This is the floor of a small quadcopter, measured from the centre of its electronics stack with the nose toward minus y; it carries four rotor arms, the stack and a camera cage, and nothing may stand forward of y = -90 mm. M3 screws pass through it for the arms at (±7, ±7) and (±22, ±25), for the stack at (±15.25, ±15.25), and for 5 mm posts at (±13, -73) and (±17.5, -37.5), while two 2 mm side walls enter from above with tabs 5 mm long and 2.2 mm deep, centred at (±13.5, -65) and (±13.5, -41). At full thrust each arm's inner end presses down with about 57 N near its inner screw, the underside flies 5.5 mm above wet grass on landing, and 1,500 are needed a year from three-axis machines with no cutter under 1.5 mm.

Everything here is a hole, a slot or an outline, so I rout it from flat phenolic laminate and coat it against the wet. At 2.5 mm thick it swallows the 2.2 mm tabs, so they can't catch on the ground.

All screw holes are 3.2 mm. The tab slots are 5.1 x 2.16 mm, close enough to locate the side walls. A round cutter can't leave a square corner, so each slot corner has a relief of 0.9 mm radius and the tab seats fully. That leaves only about 1 mm of laminate between each rear slot and the post hole beside it, the thinnest web in the plate.

The outline spreads out to carry the outer arm screws and draws in between the arms. Two arrow-shaped windows lighten the nose. The screw holes are chamfered below, the slots above, where the tabs enter.

The model, in CadQuery:

```python
"""Bottom plate."""

import math
import cadquery as cq

BOTTOM_T = 2.5
M3_CLEAR = 3.2
CUTTER_R = 1.2  # least inside corner of the routed pieces, but for the reliefs at tabs and slots
EDGE = 0.3
STACK = 30.5  # standard flight stack pattern
ARM_SCREWS = [(7, 7), (22, 25)]  # of the rear left arm
NOSE_POST = (13, -73)
CAGE_POST = (17.5, -37.5)
POST_EAR = 4.2
NOSE_TIP, NOSE_HALF, DECK_END = -84, 15.5, 31.5
SIDE_X = 12.5
SIDE_T = 2
SIDE_TABS = [(-67.5, -62.5), (-43.5, -38.5)]
TAB_PLAY = 0.08
TAB_END_PLAY = 0.05
TAB_RELIEF = 0.9
CORNERS = {"front right": (-1, -1), "front left": (1, -1), "rear left": (1, 1), "rear right": (-1, 1)}


def pair(x, y):
    return [(-x, y), (x, y)]


def four(x, y):
    return [(sx * x, sy * y) for sx, sy in CORNERS.values()]


def rounded(corners):
    """A polygon of (x, y, corner radius)."""
    points = [c[:2] for c in corners]
    shape = cq.Sketch().polygon(points + points[:1])
    for x, y, r in corners:
        if r:
            shape = shape.reset().vertices(cq.selectors.NearestToPointSelector((x, y, 0))).fillet(r)
    return shape.reset()


def left_and_right(half):
    return half + [(-x, y, r) for x, y, r in reversed(half) if x]


def mouths(plate, side, places):
    """The edges of the holes and slots at those places, on the plate's lower ("<Z") or upper (">Z") face."""
    wires = plate.faces(side).val().innerWires()
    return [e for w in wires if any(math.dist(w.BoundingBox().center.toTuple()[:2], p) < 0.1 for p in places) for e in w.Edges()]


STACK_HOLES = four(STACK / 2, STACK / 2)
ARM_HOLES = [p for screw in ARM_SCREWS for p in four(*screw)]
FRONT_POSTS = pair(*NOSE_POST) + pair(*CAGE_POST)
TAB_PLACES = [p for y0, y1 in SIDE_TABS for p in pair(SIDE_X + SIDE_T / 2, (y0 + y1) / 2)]


def tab_slots():
    """Square at their ends, with a relief for the cutter in each corner"""
    width, length = SIDE_T + 2 * TAB_PLAY, SIDE_TABS[0][1] - SIDE_TABS[0][0] + 2 * TAB_END_PLAY
    x, y, r = width / 2, length / 2, TAB_RELIEF
    slot = (
        cq.Workplane("XY")
        .moveTo(-x, -y)
        .lineTo(x, -y)
        .threePointArc((x + r, -y + r), (x, -y + 2 * r))
        .lineTo(x, y - 2 * r)
        .threePointArc((x + r, y - r), (x, y))
        .lineTo(-x, y)
        .threePointArc((-x - r, y - r), (-x, y - 2 * r))
        .lineTo(-x, -y + 2 * r)
        .threePointArc((-x - r, -y + r), (-x, -y))
        .close()
        .extrude(BOTTOM_T)
        .val()
    )
    return cq.Workplane("XY").pushPoints(TAB_PLACES).eachpoint(lambda loc: slot.moved(loc))


def chevron(y, half, length):
    """A lightening window that points to the nose"""
    return rounded(left_and_right([(0, y - length / 2, 1.5), (half, y - length / 6, 1.5), (half, y + length / 2, CUTTER_R), (0, y + length / 4, 1.5)]))


def bottom_outline():
    ear = CAGE_POST[0] + POST_EAR
    nose = NOSE_POST[0] + POST_EAR
    return rounded(left_and_right([(NOSE_HALF - 3, NOSE_TIP, 5), (nose, NOSE_POST[1] - 3, 6), (nose, -50, 12), (ear, -41, 6), (ear + 0.5, -32, 3), (31, -26, 5),
                                   (21, -11, 12), (21, 11, 12), (31, 26, 5), (20, DECK_END + 0.5, 5), (0, 22, 14)]))


def make_bottom_plate():
    plate = (
        cq.Workplane("XY")
        .placeSketch(bottom_outline())
        .extrude(BOTTOM_T)
        .cut(tab_slots())
    )
    for y in (-60, -42):
        plate = plate.cut(cq.Workplane("XY").placeSketch(chevron(y, 7, 14)).extrude(BOTTOM_T))
    holes = ARM_HOLES + STACK_HOLES + FRONT_POSTS
    plate = plate.cut(cq.Workplane("XY").pushPoints(holes).circle(M3_CLEAR / 2).extrude(BOTTOM_T))
    return plate.newObject(mouths(plate, "<Z", holes) + mouths(plate, ">Z", TAB_PLACES)).chamfer(EDGE)


result = make_bottom_plate()
```
